The dryer of our cabinet hangs in a duct under the chamber's floor. Chamber air goes down through one half of the duct and returns through the other. We need the seal between duct and floor. It must keep room air out, and keep the two halves apart.

From the centre of the duct's opening, x along it:
- the opening is 196 x 52 mm, in a flat flange of 232 x 88 mm
- a 2 mm thick plate crosses the opening at x 0, its top edge level with the flange
- screw cups, 7.2 mm wide, break the flange's face at x -107, 14 and 107, y ±37.5
- the floor's air holes lie within x 38 to 94 on both sides, y -26 to 4

Hard stops hold the floor 4.1 mm above the flange. The duct is offered up from below, so the seal must stay in place on it. The air inside is damp and can be near 0 °C. One per cabinet, 2,000 a year.

Two leaks have to be stopped, one to the room and one between the duct's halves, and a single piece does both: a 210 x 66 mm frame with a bar across its middle. The bar lies on the dividing plate's top edge and closes the gap above it, so that the air goes through the dryer.

It is die cut from 6 mm closed-cell EPDM foam with an adhesive back, which holds it on the flange while the duct is lifted into place. Open-cell foam would let room air through and soak up water from the damp air. The stops leave 4.1 mm, so the foam is squeezed by about 32 %. That takes up unevenness in two large plastic parts.

Frame and bar are all 6 mm wide, as wide as they are thick, so that the strips do not lean over when squeezed. The frame starts 1 mm outside the duct's opening and ends 0.9 mm short of the screw cups. The two windows are 96 x 54 mm and leave every air hole open. Their corners have a 5 mm radius.

CAD program (CadQuery, mm):

```python
"""Duct gasket."""

import cadquery as cq

DUCT = (196, 52)
SEAL_T, SEAL_W, SEAL_R = 6, 6, 5


def grown(size, by):
    return size[0] + 2 * by, size[1] + 2 * by


SEAL = grown(DUCT, SEAL_W + 1)
SEAL_WINDOW = ((DUCT[0] + 2 - SEAL_W) / 2, DUCT[1] + 2)
SEAL_WINDOWS = [(s * (SEAL_WINDOW[0] + SEAL_W) / 2, 0) for s in (-1, 1)]

gasket = (
    cq.Workplane("XY")
    .rect(*SEAL)
    .pushPoints(SEAL_WINDOWS)
    .rect(*SEAL_WINDOW)
    .extrude(SEAL_T)
    .edges("|Z")
    .fillet(SEAL_R)
)

result = gasket
```
